An electrical case on a mobile robot needs a lid that doubles as a shelf for mains equipment.

- The case is 233 mm wide and 390 mm long outside. Datum: the middle of its rim. The lid rests on the two end walls, which stop 3 mm short of the outside at each corner. The side walls end 3 mm below the rim. Both leave room for the lid's bends.
- Each long side wall has two M4 nuts at y = ±150, 11.5 mm below the rim.
- On top stand an inverter, 85 x 370 mm and 2.4 kg, with M4 threads in its base at 56 x 300 mm, and a socket strip, 52 x 260 mm and 0.3 kg, with M4 threads 220 mm apart. Both are screwed from below.
- A radio aerial with an M10 stem must stand in the open.
- The lid needs an M5 earth stud.
- Allow 3 g, about 80 N in all.
- The lid comes off for service with its equipment attached.

Indoor use; 10 a year.

The load sits on top while the support is at the ends, 390 mm apart. A flat 1.5 mm sheet alone would sag about 21 mm under 80 N at its middle. Folding both long edges down to a depth of 22 mm makes a channel, and its edges sag only about 0.2 mm. The sheet between them would still dip about 3 mm under the same load at one point. But the inverter is stiff and its feet stand within 55 mm of the ends, so the real dip stays under 1 mm.

So the lid is laser-cut from 1.5 mm 5052 with two bends. It is 236 mm wide outside, so the flanges close on the sides of the 233 mm case without play. Their 5.5 mm holes give the M4 side screws room to find the nuts.

The inverter goes at x = 28, y = 10 and the strip at x = -74, y = 50. That leaves 33.5 mm between them and keeps both inside the lid's outline. Six 4.5 mm holes take their screws from below. The aerial's 10.4 mm hole is near a corner, clear of the inverter, and a 5.5 mm hole takes the earth stud.

The part in OpenSCAD (millimetres):

```openscad
// Case lid. z = 0 is its top.

$fn = 96;

BOTH = [-1, 1];
CLEAR_4 = 4.5;
CLEAR_5 = 5.5;
THIN = 1.5;  // sheet of covers and cases, and its inner bend radius
CASE = [236, 390, 75];
LID_SKIRT = 22;
LID_SCREWS = [-150, 150];
LID_SCREW_Z = 62;
LID_EARTH = [-34, 180];
AERIAL_AT = [95, 175];
AERIAL_THREAD = 10;
INVERTER_AT = [28, 10];
INVERTER_FEET = [56, 300];
STRIP_AT = [-74, 50];
STRIP_FEET = 220;
eps = 0.1;

function corners_of(size, at = [0, 0]) =
    [for (a = BOTH, b = BOTH) at + [a * size[0] / 2, b * size[1] / 2]];

LID_FEET = concat(
    corners_of(INVERTER_FEET, INVERTER_AT),
    [for (s = BOTH) STRIP_AT + [0, s * STRIP_FEET / 2]]
);

// A rectangle from bottom to top, with its upper corners rounded.
module round_top(w, bottom, top, r) {
    hull() {
        translate([-w / 2, bottom])
            square([w, top - r - bottom]);
        for (s = BOTH)
            translate([s * (w / 2 - r), top - r])
                circle(r);
    }
}

// The section of the bent sheet.
module folded() {
    difference() {
        round_top(CASE[0], -LID_SKIRT, 0, 2 * THIN);
        round_top(CASE[0] - 2 * THIN, -LID_SKIRT - eps, -THIN, THIN);
    }
}

// A hole down through the top sheet.
module top_hole(at, r) {
    translate([at[0], at[1], -THIN - eps])
        cylinder(r = r, h = THIN + 2 * eps);
}

difference() {
    rotate([90, 0, 0])
        linear_extrude(height = CASE[1], center = true)
            folded();

    for (y = LID_SCREWS)
        translate([0, y, LID_SCREW_Z - CASE[2]])
            rotate([0, 90, 0])
                cylinder(r = CLEAR_5 / 2, h = CASE[0] + 2 * eps, center = true);

    for (at = LID_FEET)
        top_hole(at, CLEAR_4 / 2);
    top_hole(LID_EARTH, CLEAR_5 / 2);
    top_hole(AERIAL_AT, AERIAL_THREAD / 2 + 0.2);
}
```
